The top of a locking prosthetic knee carries the socket adapter. Datum: front axle at mid-width; (x forward, z up).

- Front axle 10 mm, in two 12 × 8 mm bushes; outside washers stand 40.2 mm apart.
- Rear axle 8 mm, slip fit, (-18, -10.5), M4 set screw. Its link's head has 11.6 mm radius, is 21.8 mm wide over its bushes and turns 155°, until a 14 mm wide heel lands 13 to 18.5 mm from the axle.
- Straight stop: 9 mm bumper, 17 mm from the rear axle, 20° below forward; M5 stop screw above it.
- Latch, 21.8 mm wide, on two 5 mm pins at (-11, 4); lifts 22°. Two 3 mm springs lie ahead; an M3 screw parks it.
- Brake: 8 mm shoe and discs on the front axle, M10 × 1 screw from below.
- Adapter face z = 10.5; M10 bolt from below at x = 13; 5 mm dowel at x = 1.5.
- Loads: front axle 9 kN, rear 14 kN, heel 23 kN, each latch pin 3.5 kN.

Nearly every feature here has to sit exactly from the two axles, so the block is milled from 7075-T6 bar, with the axle bores, the far latch pin's hole and the link's stops cut from one side, then anodised. The near latch pin's hole comes from the other side, set from the axle bores: a drill sent right through would cut 2 mm into the heel's flat.

It is 40 mm wide with a 22 mm slot for the link and latch, leaving 9 mm cheeks. The slot's floor comes within 0.5 mm of the link's head. Between the pawls' lanes a 14 mm rib stays standing; its flat takes the heel, at 23 kN over 14 × 5.2 mm, a little over 300 MPa. Below, each lane ends in a land that stops the link once the bumper has given way.

The adapter's bolt passes a 12 mm hole, and its head seats 18 mm below the top face in a 16.5 mm counterbore. The dowel stands on a floor 3.8 mm down, which keeps it off the front axle's bore.

The brake's 8.2 mm guide leans 20° sideways to pass the bumper. It ends in a shoulder that limits the screw. The stop screw's hole is relieved for its first 1.6 mm, so the thread's run-out can enter.

CAD program (FreeCAD, mm):

```python
"""Upper block."""

import math
import FreeCAD as App
import Part
from FreeCAD import Vector

A = (1, 146)  # upper front pivot
C = (-17, 135.5)  # upper rear pivot
P = (-10, 150)  # latch pivot
TOP = 156.5
WIDTH = 40
SLOT_W = 22  # between the cheeks
EDGE = 0.5
LEAD_IN = 0.3
SIDES = (-1, 1)
X, Y, Z = Vector(1, 0, 0), Vector(0, 1, 0), Vector(0, 0, 1)


def rel(point, origin):
    return (point[0] - origin[0], point[1] - origin[1])


def shifted(point, origin):
    return (point[0] + origin[0], point[1] + origin[1])


def polar(radius, degrees, origin=(0, 0)):
    return (origin[0] + radius * math.cos(math.radians(degrees)), origin[1] + radius * math.sin(math.radians(degrees)))


def heading(start, end):
    return math.degrees(math.atan2(end[1] - start[1], end[0] - start[0]))


def swung(point, degrees, about=(0, 0)):
    return polar(math.dist(about, point), heading(about, point) + degrees, about)


FRONT_BUSH_D = 12
REAR_AXLE_D = 8
DIMPLE_Y = 15.5
SET_HOLE_L = 17
SET_ANGLE_C = 110
SHANK_W = 14
SHANK_GAP = SHANK_W + 0.6  # in the latch and under the block
HEAD_R = 11.6
RIB_ANGLE = 63
LAND_OUT = 9.6
BUMPER_ANGLE, BUMPER_ARM, LEDGE = 70, 17, -8.5
BUMPER_AT = polar(BUMPER_ARM, BUMPER_ANGLE - 90, C)
BUMPER_L = 9
BUMPER_ROOM = 11.4
LEDGE_ROOF = LEDGE + 3.2  # the block's underside, cut back over the ledge
STOP_D = 5
STOP_PITCH = 0.8
STOP_HEAD_H = 1.5
STOP_TRAVEL, STOP_ROOM, STOP_THREAD_L, STOP_DRILL_L = 0.6, 9.6, 10.5, 12  # the stop screw's travel is each way from its middle setting
STOP_RELIEF_D, STOP_RELIEF_L = 5.2, 2 * STOP_PITCH  # room for the thread's run-out under the head
STOP_SEAT = LEDGE + BUMPER_L + STOP_HEAD_H + STOP_TRAVEL
BLOCK_C, BLOCK_TOP, BLOCK_BOTTOM, CHEEK_ROUND = rel(C, A), TOP - A[1], -25, 3
BLOCK_SIDE = [(33, 16, 0), (-4, 16, 0), (-21.5, 5, 22), (-28.5, -7, 12), (-24, -17, 14), (-13, BLOCK_BOTTOM, 18), (12, BLOCK_BOTTOM, 20), (33, -3.5, 0)]
NOSE_SIDE = [(25.5, BLOCK_TOP, 0), (-35, BLOCK_TOP, 0), (-35, -40, 0), (12, -40, 0), (25.5, -5, 60)]
NOSE_ROUND = 12
BOLT_X, BOLT_D = 13, 12  # for the adapter's M10 bolt
BOLT_HEAD_D, BOLT_SEAT = 16.5, -7.5
PIN_X = 1.5
PIN_D = 5
PIN_PRESS = 0.02
PIN_SUNK = 3.8
TOP_HOLE_D, TOP_HOLE_Y, TOP_HOLE_L = 3, 11, 2.5  # depth
SLOT_R, HEAD_GAP, RIB_TOP = 28, 0.5, 6.4  # the slot's floor is arcs, for the link's head and for the latch, with a rib as wide as the shank
SLOT_LOW, SLOT_RIB = [polar(SLOT_R - HEAD_R - HEAD_GAP, angle, BLOCK_C) for angle in (176, 210)]
SLOT_HIGH = (-34.3, 7.5)
M4_D = 4
LATCH_PIN_D = 5
LATCH_PIN_IN = 7.4
LATCH_LIFT = 22
BRIDGE, BRIDGE_R = [(0.5, 5), (-1.3, 4.85)], 1.2  # joins the pawls over the rib, and stays under the adapter
LIFT_STOP = swung(BRIDGE[0], -LATCH_LIFT)[0] + BRIDGE_R
PUSHER_Y = 4.8
PUSHER_Z = 4.2
POCKET_D, POCKET_X = 3.1, 18
PARK_AT = (-6, 0.5)
PARK_D = 3
BRAKE_Y, BRAKE_SKEW = 5.5, 20  # it leans out toward the far side, past the bumper
BRAKE_BORE, BRAKE_FLOOR, BRAKE_THREAD, BRAKE_PITCH, BRAKE_MOUTH, BRAKE_MOUTH_D = 8.2, 3, 10, 1, 23, 10.4
SHOE_TO = 9.5
STACK_LEAST = 4.4
PLUG_TIP_L = 1.6
BRAKE_SEAT = SHOE_TO + STACK_LEAST + PLUG_TIP_L
BRAKE_THREAD_END = BRAKE_SEAT + 1.6 * BRAKE_PITCH


def at(point, y=0):
    return Vector(point[0], y, point[1])


def rounded(corners):
    """A face from corners (x, z, radius)."""
    bends = []
    for i, (x, z, radius) in enumerate(corners):
        corner = at((x, z))
        back = (at(corners[i - 1]) - corner).normalize()
        onward = (at(corners[(i + 1) % len(corners)]) - corner).normalize()
        half = back.getAngle(onward) / 2
        reach = radius / math.tan(half)
        middle = corner + (back + onward).normalize() * (radius / math.sin(half) - radius)
        bends.append((corner + back * reach, middle, corner + onward * reach))
    edges = []
    for i, (start, middle, end) in enumerate(bends):
        edges.append(Part.LineSegment(bends[i - 1][2], start).toShape())
        if corners[i][2]:
            edges.append(Part.Arc(start, middle, end).toShape())
    return Part.Face(Part.Wire(edges))


def full_width(face):
    return face.translated(Y * (-WIDTH / 2)).extrude(Y * WIDTH)


def radial(origin, angle, y=0):
    """A frame at a point (x, z), with its z pointing on outward."""
    return App.Placement(at(origin, y), App.Rotation(Y, 90 - angle))


def end_edges(part):
    return [e for e in part.Edges if abs(abs(e.CenterOfMass.y) - WIDTH / 2) < 1e-4]


def cross_bore(point, diameter, width, lead=LEAD_IN):
    """A bore along y with a lead-in at both mouths."""
    r, half = diameter / 2, width / 2
    profile = [(0, -half), (r + lead, -half), (r, lead - half), (r, half - lead), (r + lead, half), (0, half), (0, -half)]
    face = Part.Face(Part.makePolygon([Vector(x, y, 0) for x, y in profile]))
    return face.revolve(Vector(0, 0, 0), Y, 360).translated(at(point))


def turned(profile):
    """A solid of revolution about z from points (radius, z)."""
    face = Part.Face(Part.makePolygon([at(p) for p in profile + profile[:1]]))
    return face.revolve(Vector(0, 0, 0), Z, 360)


def drill_point(diameter):
    return diameter / 2 / math.tan(math.radians(59))


def tapped_hole(d, pitch, thread_l, drill_l):
    """Up from z = 0, with the drill's point."""
    r, core = d / 2, (d - pitch) / 2
    return turned([(0, 0), (r, 0), (r, thread_l), (core, thread_l), (core, drill_l), (0, drill_l + drill_point(2 * core))])


def countersunk(mouth, out, radius, sink_radius, depth):
    """A hole with a 90 degree countersink, which runs on 1 mm past the mouth."""
    sink = sink_radius - radius
    hole = Part.makeCylinder(radius, depth, mouth - out * depth, out)
    return hole.fuse(Part.makeCone(radius, sink_radius + 1, sink + 1, mouth - out * sink, out))


latch, bumper = rel(P, A), radial(rel(BUMPER_AT, A), BUMPER_ANGLE)

nose = full_width(rounded(NOSE_SIDE))
nose = nose.makeFillet(NOSE_ROUND, [e for e in end_edges(nose) if e.CenterOfMass.x > 0])
nose = nose.makeChamfer(EDGE, [e for e in nose.Edges if e.CenterOfMass.z > BLOCK_TOP - 1e-4])

block = full_width(rounded(BLOCK_SIDE))
block = block.makeFillet(CHEEK_ROUND, end_edges(block))
block = block.common(nose)

# slot: a lane on each side for the link's hub and a pawl, which ends below in a land
lane_w = (SLOT_W - SHANK_W) / 2
for y in (-SLOT_W / 2, SHANK_W / 2):
    block = block.cut([
        Part.makeCylinder(SLOT_R, lane_w, at(SLOT_LOW, y), Y),
        Part.makeCylinder(SLOT_R, lane_w, at(SLOT_HIGH, y), Y),
        Part.makeBox(SLOT_R, lane_w, SLOT_R, Vector(BLOCK_C[0] + LAND_OUT - SLOT_R, y, BLOCK_C[1] - SLOT_R)),
    ])

# the rib between them: hollow for the link's head, flat for its heel, and a step for the latch's bridge
heel = Part.makeBox(SLOT_R, SHANK_W, SLOT_R, Vector(0, -SHANK_W / 2, 0))
block = block.cut([
    Part.makeCylinder(SLOT_R, SHANK_W, at(SLOT_RIB, -SHANK_W / 2), Y),
    heel.transformed(radial(BLOCK_C, RIB_ANGLE + 90).toMatrix()),
    Part.makeBox(SLOT_R, SHANK_W, SLOT_R, Vector(latch[0] + LIFT_STOP - SLOT_R, -SHANK_W / 2, RIB_TOP)),
])
block = block.removeSplitter()

# room for the link's ledge and its bumper, open to the rear, and the stop screw's thread
rooms = [Part.makeBox(2 * BUMPER_ARM, SHANK_GAP, BUMPER_ARM, Vector(-BUMPER_ARM, -SHANK_GAP / 2, LEDGE_ROOF - BUMPER_ARM))]
for height, width in ((LEDGE + BUMPER_L, BUMPER_ROOM), (STOP_SEAT, STOP_ROOM)):
    r = width / 2
    sides = Part.makePolygon([Vector(0, r, height), Vector(-width, r, height), Vector(-width, -r, height), Vector(0, -r, height)])
    front = Part.Arc(Vector(0, -r, height), Vector(r, 0, height), Vector(0, r, height)).toShape()
    rooms.append(Part.Face(Part.Wire(sides.Edges + [front])).extrude(Z * -BUMPER_ARM))
rooms.append(tapped_hole(STOP_D, STOP_PITCH, STOP_THREAD_L, STOP_DRILL_L).translated(Z * STOP_SEAT))
rooms.append(Part.makeCylinder(STOP_RELIEF_D / 2, STOP_RELIEF_L, Z * STOP_SEAT))
for room in rooms:
    block = block.cut(room.transformed(bumper.toMatrix()))
block = block.removeSplitter()

# pivots
block = block.cut(cross_bore((0, 0), FRONT_BUSH_D, WIDTH))
block = block.cut(cross_bore(BLOCK_C, REAR_AXLE_D, WIDTH))
set_screw_hole = Part.makeCylinder(M4_D / 2, SET_HOLE_L)
block = block.cut(set_screw_hole.transformed(radial(BLOCK_C, SET_ANGLE_C, DIMPLE_Y).toMatrix()))
for s in SIDES:
    block = block.cut(countersunk(at(latch, s * WIDTH / 2), Y * s, (LATCH_PIN_D - PIN_PRESS) / 2, LATCH_PIN_D / 2 + LEAD_IN, WIDTH / 2 - LATCH_PIN_IN))
block = block.cut(countersunk(at(shifted(PARK_AT, latch), WIDTH / 2), Y, PARK_D / 2, PARK_D / 2 + LEAD_IN, WIDTH / 2 - LATCH_PIN_IN))

# brake: guide for the shoe and the discs, shoulder for the screw, thread and mouth
bore, core, thread, mouth, stop = BRAKE_BORE / 2, (BRAKE_THREAD - BRAKE_PITCH) / 2, BRAKE_THREAD / 2, BRAKE_MOUTH_D / 2, BRAKE_SEAT
brake = turned([(0, BRAKE_FLOOR), (bore, BRAKE_FLOOR), (bore, stop), (core, stop), (core, BRAKE_THREAD_END), (thread, BRAKE_THREAD_END),
                (thread, BRAKE_MOUTH), (mouth, BRAKE_MOUTH + drill_point(BRAKE_MOUTH_D - BRAKE_THREAD)), (mouth, WIDTH), (0, WIDTH)])
brake_frame = App.Placement(Vector(0, BRAKE_Y, 0), App.Rotation(X, 180 + BRAKE_SKEW))
block = block.cut(brake.transformed(brake_frame.toMatrix()))

# adapter face
block = block.cut(countersunk(Vector(BOLT_X, 0, BLOCK_TOP), Z, BOLT_D / 2, BOLT_D / 2 + EDGE, BLOCK_TOP - BLOCK_BOTTOM))
block = block.cut(Part.makeCylinder(BOLT_HEAD_D / 2, BOLT_SEAT - BLOCK_BOTTOM, Vector(BOLT_X, 0, BLOCK_BOTTOM)))
block = block.cut(countersunk(Vector(PIN_X, 0, BLOCK_TOP), Z, (PIN_D - PIN_PRESS) / 2, PIN_D / 2 + LEAD_IN, PIN_SUNK))
for y in (-TOP_HOLE_Y, TOP_HOLE_Y):
    block = block.cut(Part.makeCylinder(TOP_HOLE_D / 2, TOP_HOLE_L, Vector(PIN_X, y, BLOCK_TOP - TOP_HOLE_L)))

# pockets for the latch springs
for s in SIDES:
    block = block.cut(Part.makeCylinder(POCKET_D / 2, POCKET_X, Vector(latch[0], s * PUSHER_Y, latch[1] + PUSHER_Z), X))

result = block.removeSplitter()
Part.show(result)
```
